For a robot's wired hand controller, 1,000 a year, we need the upper half of the case, which carries the emergency stop and guides six rubber keys through knocks and drops. Positions are from the middle of the seam with the lower half, a tray of 148 × 50 mm with 20 mm corners and a floor 7 mm down: the keys, 14 × 11 mm, stand at x = 0, 22 and 44 and y = ±9, with their tops at 17 mm and their common mat reaching 14 mm, and the circuit board's upper face is at 9 mm, with holes at (-14, ±15) and (58, ±13). The stop button, at x = -48, has a 16 mm thread, needs 19 mm of depth below its panel's top face and is hit with the fist; a cable grommet with an 8.5 mm groove sits on the seam at x = -74.

The stop button decides the shape. The keypad's mat puts the roof's underside at 14 mm and its top at 16 mm. From there a 19 mm deep button would end 4 mm above the tray's floor, with hardly any room for its wires. A coned pedestal lifts it by 7 mm, and also lets the hand find it without looking. The pedestal's inner edge is rounded by 1 mm, and so is the corner outside, where its foot meets the roof: left sharp, it would be a notch from which a slanting blow or a drop can start a crack. The rounding takes 0.7 mm of the roof, which at the sides is flat for only 0.87 mm beyond the foot.

The case is injection moulded in ABS with 2 mm walls, 2.6 mm round the pedestal, and 3 degrees of draft on its sides. The bosses have 1.1 degrees outside and 0.7 in their bores.

The six key openings have 0.3 mm of play all round. They lie in a panel sunk by 0.7 mm, which leaves 1.3 mm of wall there. The keys stand only 1 mm above the case around it.

Four bosses reach down to the board at its holes and take 2.2 mm self-tapping screws from below. Half of the cable opening is in this piece, so the grommet is trapped as the case closes.

The part in build123d (millimetres):

```python
"""Controller top. z = 0 is the underside of the lower half, 9 mm below the seam."""

import math
from functools import cache
from build123d import *

PCB = 1.6
STICK_L, STICK_W, STICK_H, STICK_SEAM, STICK_R = 148, 50, 25, 9, 20
STICK_WALL, STICK_BOSSES, STICK_BOARD_Z = 2, ((-14, -15), (-14, 15), (58, -13), (58, 13)), 16.4
ESTOP_X, PEDESTAL = -48, (19.5, 17, 7)  # radii at its foot and its top, height
PANEL_X, PANEL = 21, (92, 38, 0.7)  # the keys stand in a sunk panel
KEYS, KEY = [(x, y) for x in (0, 22, 44) for y in (-9, 9)], (14, 11)
ESTOP_D = 16
GROMMET_D = 8.5


@cache
def stick_half(z, wall=0):
    """One half as a solid from the seam to z, or with a wall the room inside it."""
    with BuildPart() as half:
        with BuildSketch(Plane.XY.offset(STICK_SEAM)):
            RectangleRounded(STICK_L - 2 * wall, STICK_W - 2 * wall, STICK_R - wall)
        extrude(amount=z - STICK_SEAM - math.copysign(wall, z - STICK_SEAM), taper=3)
        fillet(half.edges().group_by(Axis.Z)[-1 if z > STICK_SEAM else 0], 4 - wall)
    return half.part


def stick_cable_way():
    with BuildSketch(Plane.YZ.offset(-STICK_L / 2)) as sketch:
        with Locations((0, STICK_SEAM)):
            Circle(GROMMET_D / 2)
    return sketch.sketch


@cache
def stick_dome(wall=0):
    """The upper half with the pedestal of the stop button, or with a wall the room inside it."""
    foot, top, height = PEDESTAL
    with BuildPart() as dome:
        add(stick_half(STICK_H, wall))
        with Locations((ESTOP_X, 0, STICK_H - wall)):
            Cone(foot - wall, top - wall, height, align=(Align.CENTER, Align.CENTER, Align.MIN))
        if wall:  # rounds the inner edge under the button
            fillet(dome.edges().group_by(Axis.Z)[-1], wall / 2)
        else:  # rounds the corner at the foot, which is the longest circle
            fillet(dome.edges().filter_by(GeomType.CIRCLE).sort_by(SortBy.LENGTH)[-1], STICK_WALL / 2)
    return dome.part


@cache
def make_stick_top():
    with BuildPart() as top:
        add(stick_dome())
        add(stick_dome(STICK_WALL), mode=Mode.SUBTRACT)
        with BuildSketch(Plane.XY.offset(STICK_H)):
            with Locations((PANEL_X, 0)):
                RectangleRounded(*PANEL[:2], 14)
        extrude(amount=-PANEL[2], taper=30, mode=Mode.SUBTRACT)
        with Locations((0, 0, STICK_BOARD_Z + PCB)), Locations(STICK_BOSSES):
            height = STICK_H - STICK_WALL - STICK_BOARD_Z - PCB
            Cone(2.9, 3, height, align=(Align.CENTER, Align.CENTER, Align.MIN))
            Cone(0.88, 0.82, height, align=(Align.CENTER, Align.CENTER, Align.MIN), mode=Mode.SUBTRACT)
        with Locations((ESTOP_X, 0, STICK_H + PEDESTAL[2])):
            Hole(ESTOP_D / 2 + 0.1, STICK_WALL)
        with BuildSketch(Plane.XY.offset(STICK_H)):
            with Locations(KEYS):
                RectangleRounded(KEY[0] + 0.6, KEY[1] + 0.6, 3.3)
        extrude(amount=-STICK_WALL, mode=Mode.SUBTRACT)
        extrude(stick_cable_way(), STICK_WALL + 1, mode=Mode.SUBTRACT)
    return top.part


result = make_stick_top()
```
